The reversible cross belt of our feeding robot runs back underneath its slider bed, open to the alley. Please close it from below and catch the crumbs that come off it.

Heights count from the drums' axis, lengths from the conveyor's middle. The conveyor's side sheets are 560 mm apart over their outer faces and end 55 mm below the axis. They have M8 threads 32 mm down, at 70 and 215 mm to each side. The belt's lower run is 53 mm down. The belt on the drums begins at 452 mm, and feed drops off beyond them. Bearing plates on the side sheets start at 305 mm, slide 10 mm each way and reach 50 mm down. A pusher blade passes 119 mm below the axis.

Feed is wet and slightly acidic. It must come off for cleaning. We build 60 a year.

A shallow U does it: a bottom with two upturned sides that lap the conveyor's side sheets from outside. Two folds, 2 mm stainless 304, no paint for feed to lift.

The bottom lies 110 mm down. That leaves 55 mm under the belt for crumbs and 9 mm above the pusher blade.

The sides are stepped. In the middle, out to 255 mm, they rise to 20 mm below the axis and carry four 9 mm holes each for the M8 bolts. Beyond that they stay 58 mm down, which clears the bearing plates by 8 mm wherever they are set. They end at 450 mm, before the drums, so feed thrown off the belt does not land in the tray. The ends slope in to a bottom 780 mm long and stay open for raking out.

Each side also has one 9 mm hole in the middle, 68 mm down. The blank is laser-cut, and eight bolts hold the tray. For washing, take the feed pusher off before you undo them: the tray must drop 35 mm to clear the side sheets, and the pusher blade leaves it only 9 mm.

CAD program (CadQuery, mm):

```python
"""Belt tray."""

import cadquery as cq

CLEAR = {3: 3.2, 4: 4.5, 5: 5.5, 6: 6.6, 8: 9, 10: 11, 12: 13.5, 16: 17.5}
CONVEYOR_YS = (110, 670)
SIDE_T = 2
CONVEYOR_W = CONVEYOR_YS[1] - CONVEYOR_YS[0]
DRUM_X = 505
TRAY_BOLTS = [(x, -32) for x in (-215, -70, 70, 215)]

half = CONVEYOR_W / 2 + SIDE_T
edge = [(390, -110), (390, -98), (450, -58), (255, -58), (255, -20)]

# Inside of the folded sheet, open at the top and the ends
inside = (
    cq.Workplane("XY", origin=(0, 0, -110 + SIDE_T))
    .box(2 * DRUM_X, CONVEYOR_W, 100, centered=(True, True, False))
    .faces("<Z").edges("|X").fillet(SIDE_T)
)

holes = (
    cq.Workplane("XZ")
    .pushPoints([*TRAY_BOLTS, (0, -68)])
    .circle(CLEAR[8] / 2)
    .extrude(half, both=True)
)

tray = (
    cq.Workplane("XZ")
    .polyline([*edge, *((-x, z) for x, z in edge[::-1])])
    .close()
    .extrude(half, both=True)
    .faces("<Z").edges("|X").fillet(2 * SIDE_T)
    .cut(inside)
    .cut(holes)
)

result = tray
```
